- Closes the bottom of a control cabinet and holds it to a cart's steel deck, 8 mm thick. The cabinet's top is held separately.
- Datum: inner face of the cabinet's back, at its middle.
- The cabinet's back and sides are one folded sheet with an inside bend radius of 2 mm. Inside, it is 942 mm wide and 302 mm deep to the door frame.
- Mounting plates for the electrics end 19 mm in front of the datum.
- Boxes hang under the deck within 280 mm of the middle, so no bolt may come through there.
- Cables enter by the cabinet's side. Dust must stay out, to IP54.
- 30 a year.

It lies flat on the deck, so it hardly bends, and 2 mm DC01 like the folded back and sides will do. That keeps the welds to them between equal sheets.

The outline fills the space, 942 x 302, so that it can be welded to the sides, the back and the door frame. Its two rear corners are rounded to 3 to clear the bend of the folded sheet.

Four 9 mm holes take M8 bolts into the deck. They lie 380 to each side of the middle, well outside the boxes below, and 40 and 260 from the back. The rear pair is thus in front of the mounting plates, where a spanner reaches from the doors. There are no other openings to seal.

The sheet is laser cut with no bends, then powder coated with the cabinet.

The part in build123d (millimetres):

```python
"""Cabinet floor. X runs from the cart's middle toward the doors, so the inner face of the cabinet's back is at X = 760. Z = 0 is the underside, on the deck."""

from build123d import *

CABINET_X = 758
CABINET_DEPTH = 304
CABINET_W = 946
SHEET_T = 2
FLOOR_BOLTS = [(x, y) for x in (800, 1020) for y in (-380, 380)]
FRONT_X = CABINET_X + CABINET_DEPTH


def outline(points):
    """A closed outline; a third number rounds that corner."""
    with BuildSketch(mode=Mode.PRIVATE) as sketch:
        with BuildLine():
            Polyline(*[p[:2] for p in points], close=True)
        make_face()
        for x, y, radius in (p for p in points if len(p) > 2):
            fillet(sketch.vertices().sort_by_distance((x, y, 0))[0], radius)
    face = sketch.face()
    return face if face.normal_at().Z > 0 else -face


def holes(points, diameter):
    """Round holes in the open sketch."""
    add([Pos(*p) * Face(Wire.make_circle(diameter / 2)) for p in points], mode=Mode.SUBTRACT)


back, side = CABINET_X + SHEET_T, CABINET_W / 2 - SHEET_T
with BuildPart() as floor:
    with BuildSketch():
        add(outline([(back, -side, 3), (FRONT_X, -side), (FRONT_X, side), (back, side, 3)]))
        holes(FLOOR_BOLTS, 9)
    extrude(amount=SHEET_T)

result = floor.part
```
